A hand crank turns a worm, and this wheel passes the motion to a music drum at 36:1 through a slipping one-way drive. Positions run rearward from the drum's rear end.

- **Axle:** fixed steel, 2.5 mm.
- **Drum cap:** hub face at 1.47. Round it are 24 saw teeth, crests at 1.4, 0.6 mm high, radii 5.7 to 7.7 mm, with driving faces at 62 degrees.
- **Rear lug:** a fixed thrust face at 6.63.
- **Worm:** single start, module 0.25, 20 degrees, 2.5 mm pitch and 3 mm crest diameter. Its axis crosses at 5.0, 5.75 mm from the axle.
- **Torque:** drive up to 2.6 N mm without slipping. Slip below 20 N mm forward if the drum is held, and at about 2 N mm backward.

It turns at 5 rpm with grease, at 10 to 40 °C. Forward is clockwise, seen from the front. Make it for 100,000 boxes a year.

Gear and clutch springs can be one piece if the material is both slippery and springy, which points to moulded acetal.

The gear has 36 teeth on a 9 mm pitch circle, 3.5 mm wide. They are straight, not slanted to the worm's lead, so the wheel draws from the mould without turning. The gear is cored between rim and hub.

In front, a cross bar carries two curved arms, 1.4 mm wide and 0.8 mm thick, each free over about 100 degrees of arc. That length makes them soft. Each ends in a pawl moulded 0.3 mm deeper than it can seat, and this preload holds it in the saw teeth while the tune plays. Riding over a crest, an arm bends back 0.7 mm and still clears the worm by 0.5 mm.

The 4.2 mm hub is 5.1 mm long, leaving 0.03 mm at each thrust face. The bore is 2.56 mm.

The model, in CadQuery:

```python
"""Worm wheel. Z runs rearward along the axle from the hub's front face, which sits 1.5 mm behind the drum's rear end."""

from math import acos, cos, degrees, pi, radians, sin, tan
import cadquery as cq

MODULE = 0.25
WHEEL_TEETH = 36
PRESSURE_ANGLE = 20
DEDENDUM = 0.3
WHEEL_R = MODULE * WHEEL_TEETH / 2
RATCHET_D = 15.4
RATCHET_TEETH = 24
RATCHET_FACE = 62  # slope of the driving faces: the pawls slip only in a jam
CAP_WEB = 1.2
HUB_D = 4.2
BLEND = 0.4
AXLE_D = 2.5
RUNNING_PLAY = 0.06
WHEEL_L = 5.1
GEAR_FACE = 3.5
GEAR_RIM = 1
BAR_W = 4.2
BAR_T = 1.3
PAWL_R, PAWL_W, PAWL_T, PAWL_INSET, PAWL_ARC = 6.9, 1.4, 0.8, 0.1, 124.4
PAWL_H = 0.8  # drawn 0.3 into the ratchet: that preload keeps the pawls seated under the tune
AXLE_BORE = AXLE_D + RUNNING_PLAY


def polar(radius, angle):
    return radius * cos(radians(angle)), radius * sin(radians(angle))


def saw_tooth(height, radius, width):
    """One tooth of the face ratchet: its driving face rises from the x axis, and its ramp falls toward +y."""
    ring = cq.Workplane("XY").circle(radius).circle(radius - width).extrude(RATCHET_D / 2, both=True)
    return (
        cq.Workplane("YZ")
        .polyline([(0, 0), (pi * RATCHET_D / RATCHET_TEETH, 0), (height / tan(radians(RATCHET_FACE)), height)])
        .close()
        .extrude(RATCHET_D)
        .intersect(ring)
    )


def flank(radius, side, angle):
    """A point on the involute flank of the wheel's tooth that lies at the given angle from the x axis."""
    pressure = radians(PRESSURE_ANGLE)
    roll = acos(min(1, WHEEL_R * cos(pressure) / radius))
    return polar(radius, angle + side * (90 / WHEEL_TEETH + degrees(tan(pressure) - pressure - tan(roll) + roll)))


radii = (WHEEL_R - DEDENDUM, WHEEL_R, WHEEL_R + MODULE)
pawl = saw_tooth(PAWL_H, PAWL_R - PAWL_INSET, PAWL_W - 2 * PAWL_INSET).rotate((0, 0, 0), (1, 0, 0), 180)

# Two curved spring arms on a cross bar; their pawls drive the drum, and slip backward or in a jam
gap = cq.Workplane("XY").polyline([(0, 0), polar(2 * PAWL_R, PAWL_ARC), (-2 * PAWL_R, 0)]).close().extrude(PAWL_T)
bar = (
    cq.Workplane("XY")
    .rect(RATCHET_D, BAR_W)
    .extrude(PAWL_T)
    .intersect(cq.Workplane("XY").circle(PAWL_R).extrude(PAWL_T))
)
wheel = (
    cq.Workplane("XY")
    .circle(PAWL_R)
    .circle(PAWL_R - PAWL_W)
    .extrude(PAWL_T)
    .cut(gap)
    .cut(gap.rotate((0, 0, 0), (0, 0, 1), 180))
    .union(bar)
    .union(cq.Workplane("XY").rect(2 * (PAWL_R - PAWL_W), BAR_W).extrude(BAR_T))
)
for angle in (PAWL_ARC, PAWL_ARC + 180):
    wheel = wheel.union(pawl.rotate((0, 0, 0), (0, 0, 1), angle))

# Gear, cored between rim and hub; its teeth are straight, not slanted to the lead, so that they draw
gear = cq.Workplane("XY", origin=(0, 0, BAR_T)).moveTo(*flank(radii[0], -1, 0))
for i in range(WHEEL_TEETH):
    one, other = ([flank(r, side, i * 360 / WHEEL_TEETH) for r in radii] for side in (-1, 1))
    if i > 0:
        gear = gear.lineTo(*one[0])
    gear = gear.threePointArc(one[1], one[2]).lineTo(*other[2]).threePointArc(other[1], other[0])
gear = gear.close().extrude(GEAR_FACE)
core = cq.Workplane("XY", origin=(0, 0, BAR_T + CAP_WEB)).circle(radii[0] - GEAR_RIM).extrude(GEAR_FACE)

wheel = (
    wheel.union(gear)
    .cut(core)
    .union(cq.Workplane("XY").circle(HUB_D / 2).extrude(WHEEL_L))
    .edges("%CIRCLE")
    .filter(lambda e: abs(e.Center().z - (BAR_T + CAP_WEB)) < 0.01)
    .fillet(BLEND)
    .cut(cq.Workplane("XY").circle(AXLE_BORE / 2).extrude(WHEEL_L))
)

result = wheel
```
